- Seats a wheel's gearmotor 2 mm above a circuit board and aims it, with toe error under 0.5°.
- Datum: on the board, midway between two M2 bracket screws at x = ±9 mm; y points to the wheel.
- Gearbox: 12 mm wide, flat underneath, from y = 4 to −5.
- Motor can: y = −5 to −20, a 12 mm round with flats 10 mm apart, one flat down.
- Bracket: spans y = −7 to 4.5; its feet, 4.2 mm in radius round the screws, stand on this part.
- Board: 1.6 mm thick, with 1.55 mm holes at (0, 0) and (0, −17.5) for 1.5 x 4 mm dowels.
- Motor wires enter the board at y = −22.3.
- The bracket presses the gearbox down with about 60 N.
- 4 a year.

This part sets a height and an angle, so it is milled from phenolic laminate, which is stiff, light and insulating over the board's tracks. The floor is 2 mm thick. Wide ears under the bracket's feet put feet and gearbox on one plane.

Aim comes from two features. The dowels press into 1.45 mm holes 17.5 mm apart; their 0.05 mm of play in the board allows 0.16°. Behind the bracket two cheeks rise 1 mm, with 9 mm between them. At that height the can is 8.94 mm wide, so over their 12.5 mm length it can turn by about 0.26°. The sum is under 0.5°.

The cheeks start 0.5 mm clear of the bracket. The body ends at y = −20, level with the can and short of the wires. The corners have a 1.5 mm radius, and the screw holes are 2.2 mm.

The part in CadQuery (millimetres):

```python
"""Motor shim. Lifts the gearmotor off the board and aims it from two dowels. The origin is on the board, midway between the screws; constants ending in _Y count from midway between the two wheels."""

import math
import cadquery as cq

M2_CLEAR = 2.2
BRACKET_SCREW_Y = 66.5
BRACKET_SCREW_X = 9
EAR_R = 4.2
SHIM_T, SHIM_W, SHIM_INNER_Y, SHIM_CORNER = 2, 13.5, 46.5, 1.5
CHEEK_H, CHEEK_GAP, CHEEK_OUTER_Y = 1, 9, 59  # two cheeks on the shim cradle the can and set the wheel's toe
DOWEL_Y = (49, BRACKET_SCREW_Y)
DOWEL_PRESS = 1.45

inner, cheek_end = SHIM_INNER_Y - BRACKET_SCREW_Y, CHEEK_OUTER_Y - BRACKET_SCREW_Y

shim = (
    cq.Workplane("XY")
    .slot2D(2 * BRACKET_SCREW_X + 2 * EAR_R, 2 * EAR_R)
    .extrude(SHIM_T + CHEEK_H)
    .union(cq.Workplane("XY").center(0, inner / 2).rect(SHIM_W, -inner).extrude(SHIM_T + CHEEK_H))
    .edges("|Z")
    .filter(lambda e: math.isclose(abs(e.Center().x), SHIM_W / 2, abs_tol=1e-4))
    .fillet(SHIM_CORNER)
)

above_shim = cq.Workplane("XY", origin=(0, 0, SHIM_T))
shim = shim.cut(above_shim.rect(CHEEK_GAP, -3 * inner).extrude(CHEEK_H))
shim = shim.cut(above_shim.rect(4 * BRACKET_SCREW_X, -2 * cheek_end).extrude(CHEEK_H))

result = (
    shim.copyWorkplane(cq.Workplane("XY", origin=(0, 0, SHIM_T + CHEEK_H)))
    .pushPoints([(-BRACKET_SCREW_X, 0), (BRACKET_SCREW_X, 0)])
    .hole(M2_CLEAR)
    .pushPoints([(0, y - BRACKET_SCREW_Y) for y in DOWEL_Y])
    .hole(DOWEL_PRESS)
)
```
